A glazed door on a porthole-style wall mirror turns on this upright pin, which must keep it from drooping, since any play grows tenfold at the far side. Measured up from the top face of the lower lug, the door's knuckle fills 19.7 mm of a 20 mm gap; the upper lug starts at 20 mm and has a 90 degree countersink, 8.4 mm across at 25 mm; knuckle and upper lug are bored 4.98 to 4.99 mm, and the lower lug is 5.1 mm thick and tapped M4. The pin goes in from above with a screwdriver, must not draw the brass lugs together, and carries a moment of 9.4 N m in dry rooms; 1,500 are needed a year.

Small, steady play calls for a ground shank with no thread in the knuckle. The pin is a shoulder screw in stainless 303, which turns freely and does not rust. It is turned from bar, slotted, tumbled, then ground.

The shank is 4.95 mm, for 0.03 to 0.05 mm of play. Under the head it steps up to 4.97 mm, a closer fit in the upper lug. Pressure in the knuckle peaks at 6 × 9,400 / (5 × 19.7²) = 29 MPa.

The shoulder sits 25 mm below the head's face and seats on the lower lug, drawn down by the M4 tip. The 7.5 mm head then stays 0.2 mm clear of its countersink, so tightening cannot pinch the lugs. At 30 mm overall the tip ends inside the lower lug.

A relief 3 mm in diameter and 1.2 mm wide lets the thread finish short of the shoulder. It is the weakest section and needs a load test.

The model, in FreeCAD:

```python
"""Hinge pin. Origin on the face of the countersunk head, shank along -Z."""

import FreeCAD as App
import Part
from FreeCAD import Vector

HINGE_LUG, HINGE_GAP = dict(width=31, top=22.5, taper=8, corner=5), 20
KNUCKLE_BORE = 5
SCREW_D = 4
HEAD_D = 7.5
HEAD_IN = 0.5
SLOT_W = 1
SLOT_DEPTH = 1
HINGE_PIN_L, SHOULDER_L = 30, (HINGE_LUG["width"] + HINGE_GAP) / 2 - HEAD_IN  # from the head's face
SHANK_D = KNUCKLE_BORE - 0.05  # ground h6, for 0.03 to 0.05 of play in the plated knuckle
SPIGOT_D, SPIGOT_L = KNUCKLE_BORE - 0.03, SHOULDER_L - HINGE_GAP  # ground h6, a push fit in the plated near lug
PIN_RIM = 0.25  # the head stays 0.2 clear of its countersink, so a tight pin doesn't draw the lugs together
RELIEF_D, RELIEF_W, PIN_CHAMFER = 3, 1.2, 0.5

profile = [
    (0, 0),
    (0, -HINGE_PIN_L),
    (SCREW_D / 2 - PIN_CHAMFER, -HINGE_PIN_L),
    (SCREW_D / 2, -HINGE_PIN_L + PIN_CHAMFER),
    (SCREW_D / 2, -SHOULDER_L - RELIEF_W),
    (RELIEF_D / 2, -SHOULDER_L - RELIEF_W),
    (RELIEF_D / 2, -SHOULDER_L),
    (SHANK_D / 2, -SHOULDER_L),
    (SHANK_D / 2, -SPIGOT_L),
    (SPIGOT_D / 2, -SPIGOT_L),
    (SPIGOT_D / 2, -PIN_RIM - (HEAD_D - SPIGOT_D) / 2),
    (HEAD_D / 2, -PIN_RIM),
    (HEAD_D / 2, 0),
    (0, 0),
]
face = Part.Face(Part.makePolygon([Vector(r, 0, z) for r, z in profile]))
pin = face.revolve(Vector(0, 0, 0), Vector(0, 0, 1), 360)

slot = Part.makeBox(2 * HEAD_D, SLOT_W, 2 * SLOT_DEPTH, Vector(-HEAD_D, -SLOT_W / 2, -SLOT_DEPTH))
pin = pin.cut(slot)

result = pin
Part.show(result)
```
